To keep a drone's satellite antenna away from the power wiring under its rear deck, a support must hold it at least 30 mm above the skin. The antenna is a flat disc of 66 mm diameter and 12 mm height, weighs 40 g, and is stuck down by its underside. Its 2 mm lead leaves that underside 22 mm behind the disc's centre and goes into a 6 mm hole straight below in the deck. The deck is thin nylon, curved across and nearly level lengthwise. A hard landing gives 8 g, about 3 N, and the air adds less than 1 N. Twenty a year, in sun and showers.

With 4 N at most, shape matters here and strength doesn't. The foot must follow the deck's curve, and at twenty a year powder-printed nylon does that without a tool, in the deck's own material, so both grow alike under the glue.

The mast is about 40 mm high. Its foot is 60 mm across and thin at the edge, for a wide bond on a thin skin, with 0.04 mm left for adhesive. The stem narrows to 14 mm, then flares to a flat 34 mm head, which gives the tape about 850 mm² for a 40 g antenna. The head stops short of the lead, which drops freely behind it. A 6 mm hole through the foot, 22 mm behind the axis, lines up with the hole in the deck. Round the 2 mm lead that leaves a gap of 2 mm, which would let showers in onto the wiring. So once the lead is through, the hole is filled, in foot and deck alike, with neutral-cure silicone sealant; the acetic kind can corrode copper. To change the antenna, the sealant is cut out. An 8 mm bore runs up the middle.

CAD program (CadQuery, mm):

```python
"""Mast, drawn where it stands on the drone: x runs aft and z up, its axis is at x = 519, and the skin there is at about z = 486.
The drone's body is the fuselage, with the deck on top, and the pod below it."""

import math
import cadquery as cq

FILM = 0.04
SEAM = 328  # height of the joint between fuselage and pod
DRAFT = 4
FULLNESS = 2.7  # of the section above the seam; 2 is an ellipse
CONE_X = 810
STATIONS, OVERLAP = 44, 0.1  # sections of the loft; how far the room inside reaches past the seam
HULL = [  # x, half width, bottom, top
    (-955, 10, 316, 336), (-948, 34, 283, 352), (-925, 68, 228, 376), (-875, 104, 176, 400), (-790, 135, 139, 428), (-680, 155, 122, 457),
    (-570, 165, 118, 479), (-430, 170, 117, 496), (-300, 170, 117, 502), (100, 170, 117, 502), (250, 169, 117, 498), (350, 167, 118, 494),
    (450, 161, 127, 489), (550, 150, 153, 484), (680, 127, 208, 475), (CONE_X, 95, 272, 459), (840, 87, 287, 455)]
MAST_X = 519
MAST_TOP = 526
MAST_CABLE_X = 541


def section(x, half, top, mid, wall):
    """The outline across x above mid, where it is widest. Inside a wall the corners fill out, to keep it even."""
    high = top - mid
    lean = math.tan(math.radians(DRAFT)) * high
    turns = [k * math.pi / 400 for k in range(401)]
    unit = [(math.copysign(abs(math.cos(t)) ** (2 / FULLNESS), math.cos(t)), abs(math.sin(t)) ** (2 / FULLNESS) if 0 < k < 400 else 0)
            for k, t in enumerate(turns)]
    fine = [((half - lean * v) * u, high * v) for u, v in unit]
    for k, (a, b, (u, v)) in enumerate(zip(fine[:], fine[2:], unit[1:]), 1):
        ny, nz = (b[1] - a[1]) / math.dist(a, b), (a[0] - b[0]) / math.dist(a, b)
        fill = wall * (u * ny + v * nz - 1)
        fine[k] = (fine[k][0] + fill * ny, fine[k][1] + fill * nz)
    run = [0]
    for a, b in zip(fine, fine[1:]):
        run.append(run[-1] + math.dist(a, b))
    points = [cq.Vector(x, y, mid + z) for y, z in (between(fine, run, run[-1] * k / 12) for k in range(13))]
    ways = [cq.Vector(0, -lean, way * high).normalized() * (run[-1] / 12) for way in (1, -1)]
    arch = cq.Edge.makeSpline(points, tangents=ways, parameters=list(range(13)), scale=False)
    return cq.Wire.assembleEdges([arch, cq.Edge.makeLine(cq.Vector(x, -half, mid), cq.Vector(x, half, mid))])


def between(rows, keys, key):
    """The row at key, on the straight line between its neighbours."""
    k = min(max(sum(q <= key for q in keys) - 1, 0), len(rows) - 2)
    share = (key - keys[k]) / (keys[k + 1] - keys[k])
    return [a + (b - a) * share for a, b in zip(rows[k], rows[k + 1])]


def even(rows, count):
    """Rows at even steps, on curves that pass through the given ones and never overshoot them."""
    steps = [math.hypot(b[0] - a[0], max(abs(v - u) for u, v in zip(a[1:4], b[1:4]))) for a, b in zip(rows, rows[1:])]
    rates = [[(v - u) / h for u, v in zip(a, b)] for a, b, h in zip(rows, rows[1:], steps)]
    slopes = [rates[0], *([2 * p * q / (p + q) if p * q > 0 else 0 for p, q in zip(a, b)] for a, b in zip(rates, rates[1:])), rates[-1]]
    out = []
    for i in range(count):
        s, k = i * sum(steps) / (count - 1), 0
        while k < len(steps) - 1 and s > steps[k]:
            s, k = s - steps[k], k + 1
        t, h = s / steps[k], steps[k]
        out.append([(1 + 2 * t) * (1 - t) ** 2 * a + t * (1 - t) ** 2 * h * p + t * t * (3 - 2 * t) * b + t * t * (t - 1) * h * q
                    for a, b, p, q in zip(rows[k], rows[k + 1], slopes[k], slopes[k + 1])])
    return out


def inset(rows, wall):
    """The rows of the room inside a wall."""
    out = []
    for k, row in enumerate(rows):
        a, b = rows[max(k - 1, 0)], rows[min(k + 1, len(rows) - 1)]
        side, bottom, top = (wall * min(math.hypot(1, (b[i] - a[i]) / (b[0] - a[0])), 3) for i in (1, 2, 3))
        out.append([row[0], row[1] - side, row[2] + bottom, row[3] - top])
    return out


def hull(wall):
    """The fuselage as a solid, wall inside its skin."""
    return cq.Solid.makeLoft([section(x, half, top, SEAM - OVERLAP, wall) for x, half, _, top in inset(even(HULL, STATIONS), wall)])


def crown(x):
    rows = even(HULL, 400)
    return between(rows, [row[0] for row in rows], x)[3]


foot = crown(MAST_X)
mast = (
    cq.Workplane("XZ", origin=(MAST_X, 0, 0))
    .polyline([(0, foot - 6), (30, foot - 6), (30, foot + 2.5), (9, foot + 3.5), (7, foot + 8), (8, MAST_TOP - 16), (14, MAST_TOP - 4),
               (17, MAST_TOP - 2), (17, MAST_TOP), (0, MAST_TOP)])
    .close()
    .revolve(360, (0, 0, 0), (0, 1, 0))
    .cut(cq.Workplane(obj=hull(-FILM)))
)
bore = cq.Workplane("XY", origin=(MAST_X, 0, foot - 8)).circle(8 / 2).extrude(60)
cable_hole = cq.Workplane("XY", origin=(MAST_CABLE_X, 0, foot - 8)).circle(6 / 2).extrude(20)  # the 6 mm hole is filled with sealant round the lead

result = mast.cut(bore).cut(cable_hole)
```
